Wanted: the painted frame of a robot's face, holding visor, ears and loudspeakers. Datum: nod axis, y forward, z up.

- Head carrier: M3 threads at x ±38, y 36, z 37, facing outward.
- Rear shell: meets this one at y -24.
- Visor: bonded on. Its edge runs up from y 89 at the chin to 76 at eye height, back over the forehead to z 127 at y 14, then level, past the rear seam, to y -34.
- Ears: bonded, backs at x ±63; outline a belt round circles of radius 33 at y 22, z 67 and radius 13 at y 40, z 23. A 6.5 hole through each, in line with the carrier's thread, lets screw and key in.
- Speakers: 28 diameter, behind the ears' larger circle.
- Neck collar: 76 diameter, up to z -27, on a wider foot with its straight front at y 61 and its top at z -81.6. The head tilts 30 degrees up and 15 down.

The common skin is 70, 82 and 59 mm from the centre at z -22, 55 and 123. The face must come off with visor and ears on. 20 a year.

With the visor's area taken out, what remains is two cheeks joined only at the chin, and they would spread. A bridge 6 mm thick and about 24 mm deep ties the temples together under the crown, and the level stretch of the visor's edge rests on it.

Such a shape has undercuts all round, and 20 a year don't pay for a mould. It is printed in PA12 powder with a 2.5 mm wall, then painted.

Each ear sits in a flat recess at x 63, with 2.5 mm of wall behind it and a raised rim 1.2 mm high round it. A 22 mm hole lets the sound out and leaves a 3 mm ledge to bond the 28 mm speaker to.

Posts of 10 mm diameter run from the recesses in to the carrier. Two screws hold the whole face. The underside is open round the collar, so the head can nod 30 degrees up. Downward the jaw line's front corner decides. With the corner at y 80, z -66, the back edge of the chin, at y 79, would meet the front of the collar's foot at about 14 degrees, and at 15 it would stand 1.7 mm inside it. So the corner lies at y 83, z -63. This leaves a strip of chin 6 mm deep, and at 15 degrees the face clears the foot by 0.8 mm and the top edge of the chest, at y 64, z -87, by 0.5 mm.

CAD program (CadQuery, mm):

```python
"""Head front shell. The nod axis, the brief's datum, is at z = 625 here."""

import math
import cadquery as cq

WALL, SEAM = 2.5, 0.6  # of all shells; the gap between two
BEAD_H = 1.2
HEAD_ROWS = [(558, 28, 46, 104, 2.2), (568, 45, 18, 114, 2.2), (585, 60, -22, 120, 2.2), (603, 70, -58, 124, 2.3), (632, 78, -76, 127, 2.3),
             (680, 82, -86, 122, 2.3), (720, 77, -79, 104, 2.3), (748, 59, -61, 76, 2.2), (764, 33, -33, 44, 2.1), (770, 8, -4, 15, 2)]
POST = 5  # radius of the shells' screw posts
CLEAR, COUNTERBORE = 3.4, 6.5  # diameters for an M3 screw

CARRIER_X, CARRIER_Z, CARRIER_T = 38, 658, 8
FACE_SCREW = (36, CARRIER_Z + CARRIER_T / 2)  # y, z
GRIP = 20
HEAD_SEAM = -24
VISOR_EDGE = [(92, 545), (80, 600, 80), (76, 690, 60), (52, 734, 50), (14, 752, 60), (-34, 752), (-34, 780), (140, 780), (140, 545)]
JAW_LINE = [(83, 545), (83, 562), (22, 578), (-18, 600, 30), (-100, 606), (-100, 545)]  # its front corner clears the neck collar's foot at 15 degrees down
JAW_PLAN = [(22, -52), (43, -41, 50), (58.5, -17, 20), (45, 22), (44.5, 51, 70), (28.5, 79)]  # the opening from below: it leaves a land along the jaw line
EAR, EAR_X = [(22, 692, 33), (40, 648, 13)], 63
SPEAKER_D = 28
EAR_RIM = 4


def outline(path, *corners):
    """A polygon through corners (u, v) or (u, v, fillet radius), the first of them sharp."""
    points = [cq.Vector(*c[:2]) for c in corners]
    path = path.moveTo(*corners[0][:2])
    for k in range(1, len(corners)):
        p, r = points[k], sum(corners[k][2:])
        if not r:
            path = path.lineTo(p.x, p.y)
            continue
        a, b = (points[k - 1] - p).normalized(), (points[(k + 1) % len(points)] - p).normalized()
        half = a.getAngle(b) / 2
        start, end = p + a * (r / math.tan(half)), p + b * (r / math.tan(half))
        middle = p + (a + b).normalized() * (r / math.sin(half) - r)
        path = path.lineTo(start.x, start.y).threePointArc((middle.x, middle.y), (end.x, end.y))
    return path.close()


def hull(path, *circles):
    """The outline of a belt round circles (u, v, radius), given anticlockwise."""
    normals = []
    for (u0, v0, r0), (u1, v1, r1) in zip(circles, circles[1:] + circles[:1]):
        normals.append(math.atan2(v1 - v0, u1 - u0) - math.acos((r0 - r1) / math.hypot(u1 - u0, v1 - v0)))
    on = lambda c, a: (c[0] + c[2] * math.cos(a), c[1] + c[2] * math.sin(a))
    for k, c in enumerate(circles):
        a, b = normals[k - 1], normals[k]
        path = path.lineTo(*on(c, a)) if k else path.moveTo(*on(c, a))
        path = path.threePointArc(on(c, a + (b - a) % math.tau / 2), on(c, b))
    return path.close()


def ear(x, by=0):
    """The ear's outline at x, grown by a margin."""
    return hull(cq.Workplane("YZ", origin=(x, 0, 0)), *((y, z, r + by) for y, z, r in EAR))


def oval(z, half, back, front, fullness):
    """A superellipse."""
    def point(degrees):
        c, s = math.cos(math.radians(degrees)), math.sin(math.radians(degrees))
        r = (abs(c) ** fullness + abs(s) ** fullness) ** (-1 / fullness)
        return cq.Vector(half * r * c, (back + front) / 2 + (front - back) / 2 * r * s, z)
    edge = cq.Edge.makeSpline([point(a) for a in range(45, 405, 15)], periodic=True, parameters=list(range(25)))
    return cq.Wire.assembleEdges([edge])


def even(rows):
    """Rows at even steps, on curves that pass through the given ones and never overshoot them."""
    steps = [math.hypot(b[0] - a[0], max(abs(v - u) for u, v in zip(a[1:4], b[1:4]))) for a, b in zip(rows, rows[1:])]
    rates = [[(v - u) / h for u, v in zip(a, b)] for a, b, h in zip(rows, rows[1:], steps)]
    slopes = [rates[0], *([2 * p * q / (p + q) if p * q > 0 else 0 for p, q in zip(a, b)] for a, b in zip(rates, rates[1:])), rates[-1]]
    out, count = [], 2 * len(rows) + 3
    for i in range(count):
        s, k = i * sum(steps) / (count - 1), 0
        while k < len(steps) - 1 and s > steps[k]:
            s, k = s - steps[k], k + 1
        t, h = s / steps[k], steps[k]
        out.append([(1 + 2 * t) * (1 - t) ** 2 * a + t * (1 - t) ** 2 * h * p + t * t * (3 - 2 * t) * b + t * t * (t - 1) * h * q
                    for a, b, p, q in zip(rows[k], rows[k + 1], slopes[k], slopes[k + 1])])
    return out


def skin(wall=0):
    """The solid through the rows, or the one that lies a wall's thickness inside it."""
    rows, wires = even(HEAD_ROWS), []
    for k, (z, half, back, front, fullness) in enumerate(rows):
        a, b = rows[max(k - 1, 0)], rows[min(k + 1, len(rows) - 1)]
        lean = [min(math.hypot(1, (q - p) / (b[0] - a[0])), 2.2) for p, q in zip(a[1:4], b[1:4])]
        wires.append(oval(z, half - wall * lean[0], back + wall * lean[1], front - wall * lean[2], fullness))
    return cq.Workplane(obj=cq.Solid.makeLoft(wires))


# the room inside, less the ears' backing and the screw posts
floor, ceiling = HEAD_ROWS[0][0] + WALL, HEAD_ROWS[-1][0] - 4
room = skin(WALL).intersect(cq.Workplane("XY", origin=(0, 0, floor)).rect(999, 999).extrude(ceiling - floor))
for way in (1, -1):
    room = room.cut(ear(way * (EAR_X - WALL), WALL).extrude(way * 30))
for way in (1, -1):
    room = room.cut(cq.Workplane("YZ", origin=(way * CARRIER_X, *FACE_SCREW)).circle(POST).extrude(way * 120))

part = skin().cut(room)

# screw holes, counterbored from the heads' seat outward
part = part.cut(cq.Workplane("YZ", origin=(0, *FACE_SCREW)).circle(CLEAR / 2).extrude(99, both=True))
for way in (1, -1):
    seat = cq.Workplane("YZ", origin=(way * (CARRIER_X + GRIP), *FACE_SCREW))
    part = part.cut(seat.circle(COUNTERBORE / 2).extrude(way * 100))

# jaw line and the opening from below
below = cq.Workplane("XY", origin=(0, 0, 540))
part = (
    part.cut(outline(cq.Workplane("YZ"), *JAW_LINE).extrude(99, both=True))
    .cut(outline(below, *JAW_PLAN, *((-c[0], *c[1:]) for c in reversed(JAW_PLAN))).extrude(72))
    .cut(below.center(0, -17).circle(42).extrude(72))
)

# ears and speakers
for way in (1, -1):
    part = part.cut(ear(way * EAR_X).extrude(way * 36))
part = part.cut(cq.Workplane("YZ", origin=(0, *EAR[0][:2])).circle(SPEAKER_D / 2 - 3).extrude(99, both=True))

# a bridge ties the temples together, and the visor rests on it
bridge = skin(WALL / 2).intersect(
    cq.Workplane("XY", origin=(0, HEAD_SEAM - 1, 746)).box(198, 1 - HEAD_SEAM, 8, centered=(True, False, False))
)
part = part.union(bridge)

# a bead round each ear
rim = ear(-99, EAR_RIM).extrude(198).cut(ear(-99, SEAM).extrude(198))
part = part.union(skin(-BEAD_H).intersect(rim).cut(skin(WALL / 2)))

# the front side of the seam, open for the visor
front = cq.Workplane("XY", origin=(0, HEAD_SEAM + SEAM / 2, 0)).box(999, 999, 999, centered=(True, False, False))
part = part.intersect(front).cut(outline(cq.Workplane("YZ"), *VISOR_EDGE).extrude(99, both=True))

result = part
```
